Inside the first link of a robotic index finger sits a small motor that rocks as the finger bends. A cover must close the gripping side of that link round it.

Datum: the knuckle axis; x toward the tip, z toward the gripping side.

- Sits on the link's rim, 16.8 mm wide, along the line (8.6, 5.6), (15, 5.6), (19, 1), (29, 1) in x and z.
- The motor is 14 mm across and reaches from 2 to 15 mm ahead of its rear pin at (11.7, 2). It rocks between 4 and 10 degrees, nose toward the gripping side.
- Nothing may stand above z = 12 or ahead of x = 29.
- Touched by gripped objects; bears no joint load.
- Must be removable in a repair, if need be by destroying it.
- 300 a year.

The rocking motor decides the shape. At 10 degrees its front edge rises to about z = 11.4, so a roof over it would break the 12 mm limit. I roof only the rear, from x = 8.6 to 15, and leave a window ahead of that. Low rails, up to z = 7, run on beside the motor.

The top of the band is at z = 11.3 and its wall is 1.2 mm, which leaves about 0.4 mm over the tilted motor at the window's edge. The rear end is closed and leans 6 degrees; the crown falls about 0.8 mm toward it.

PC-ABS is tough enough for knocks and is injection moulded. The flanks lean in by just under a degree, so the part leaves the mould. It is bonded along the rim and can be cut off for a repair. Two U-shaped grooves, 0.3 mm deep, lie behind the window's edge.

CAD program (CadQuery, mm):

```python
"""Index proximal cover."""

import math
import cadquery as cq

CRANK = (3.5, 5)  # the drive pin stands this far ahead of and above a finger hinge
FINGER_W = 16.8
FINGER_PALM = 11.3
FINGER_R = 5.5
LONG_L = 41.5
SHORT_L = 36.5
MIDDLE_L = 35
RIM_HIGH, RIM_LOW = 5.6, 1
PIVOT_Z = 2  # a stepper's rear pin above the hinge line
COVER_T, RAIL_TOP, CROWN_R, COVER_GROOVE = 1.2, 7, 21, 0.3
COVER_SPAN = {MIDDLE_L: (7.1, 16.5, 16, 1), SHORT_L: (8.6, 15, 6, COVER_T), LONG_L: (9.5, 14.5, 6, COVER_T)}  # by phalanx: where its cover begins, where the crown is highest, the heel's lean in degrees, the roof's thickness
COVERS = {"Index proximal cover": (SHORT_L, 15, 2), "Middle proximal cover": (LONG_L, 14.5, 0), "Ring proximal cover": (LONG_L, 16.5, 1), "Little proximal cover": (SHORT_L, 16, 2),
          "Index medial cover": (MIDDLE_L, 16.5, 2), "Middle medial cover": (MIDDLE_L, 10.2, 0), "Ring medial cover": (MIDDLE_L, 12, 0), "Little medial cover": (MIDDLE_L, 14, 0)}  # phalanx, end of the band, grooves
GROOVE_W = 0.55
TIP_GROOVE_PITCH = 1.3
STEPPER_L = 28.5  # pin to pin, finger straight


def oblong(x0, x1, y0, y1, r, z0, z1):
    """An upright block with rounded corners."""
    return (
        cq.Workplane("XY", origin=((x0 + x1) / 2, (y0 + y1) / 2, z0))
        .rect(x1 - x0, y1 - y0)
        .extrude(z1 - z0)
        .edges("|Z")
        .fillet(r)
    )


def pivot_x(hinge_x):
    """Where the rear pin of the stepper that works the hinge at hinge_x lies."""
    return hinge_x + CRANK[0] - math.sqrt(STEPPER_L ** 2 - (CRANK[1] - PIVOT_Z) ** 2)


def cover_skin(length, wall=0.0, roof=0.0):
    """An arch over the motor, crowned toward its heel so that the joint can close."""
    half, top, r, x = FINGER_W / 2 - wall, FINGER_PALM - roof, FINGER_R - wall, COVER_SPAN[length][1]
    arch = (
        cq.Sketch()
        .polygon([(-half - 0.1, -6), (half + 0.1, -6), (half - 0.15, top), (-half + 0.15, top), (-half - 0.1, -6)])
        .vertices(">Y")
        .fillet(r)
    )
    profile = cq.Workplane("YZ", origin=(x, 0, 0)).placeSketch(arch)
    crown = profile.revolve(70, (0, FINGER_PALM - CROWN_R), (-1, FINGER_PALM - CROWN_R))
    return profile.extrude(length - x).union(crown)


def cover_seam(length):
    """The line along which a cover sits on its phalanx."""
    step = round(pivot_x(length)) + 3
    return [(COVER_SPAN[length][0], RIM_HIGH), (step, RIM_HIGH), (step + 4, RIM_LOW), (length - 7.5, RIM_LOW)]


def cover_side(length, band_end, wall=0.0):
    """Side view of a cover: its band and the rail beside the window. With wall: of the room under them."""
    (start, _, lean, _), seam = COVER_SPAN[length], cover_seam(length)
    heel = (start + wall, RIM_HIGH)
    lean = math.radians(lean)
    heel_top = (heel[0] + 6.5 * math.sin(lean), heel[1] + 6.5 * math.cos(lean))
    return (
        cq.Workplane("XZ", origin=(0, 20, 0))
        .polyline([heel, *seam[1:], (length - 9, RAIL_TOP), (band_end + 0.5, RAIL_TOP), (band_end, 12), heel_top])
        .close()
        .extrude(40)
        .edges(cq.selectors.NearestToPointSelector((length - 9, 0, RAIL_TOP)))
        .fillet(1.5)
        .edges(cq.selectors.NearestToPointSelector((band_end + 0.5, 0, RAIL_TOP)))
        .fillet(1)
    )


def cover_room(length, band_end):
    roof = COVER_SPAN[length][3]
    return cover_skin(length, COVER_T, roof).intersect(cover_side(length, band_end, roof))


name = "Index proximal cover"

length, band_end, count = COVERS[name]
skin = cover_skin(length)
part = skin.intersect(cover_side(length, band_end))
for k in range(1, count + 1):
    outer, inner = [
        oblong(band_end + 0.3 - h, 40 + h, -2.9 - h, 2.9 + h, 0.6 + h, RAIL_TOP, 15)
        for h in (k * TIP_GROOVE_PITCH + GROOVE_W / 2, k * TIP_GROOVE_PITCH - GROOVE_W / 2)
    ]
    groove = outer.cut(inner).cut(skin.translate((0, 0, -COVER_GROOVE)))
    part = part.cut(groove)

result = part.cut(cover_room(length, band_end))
```
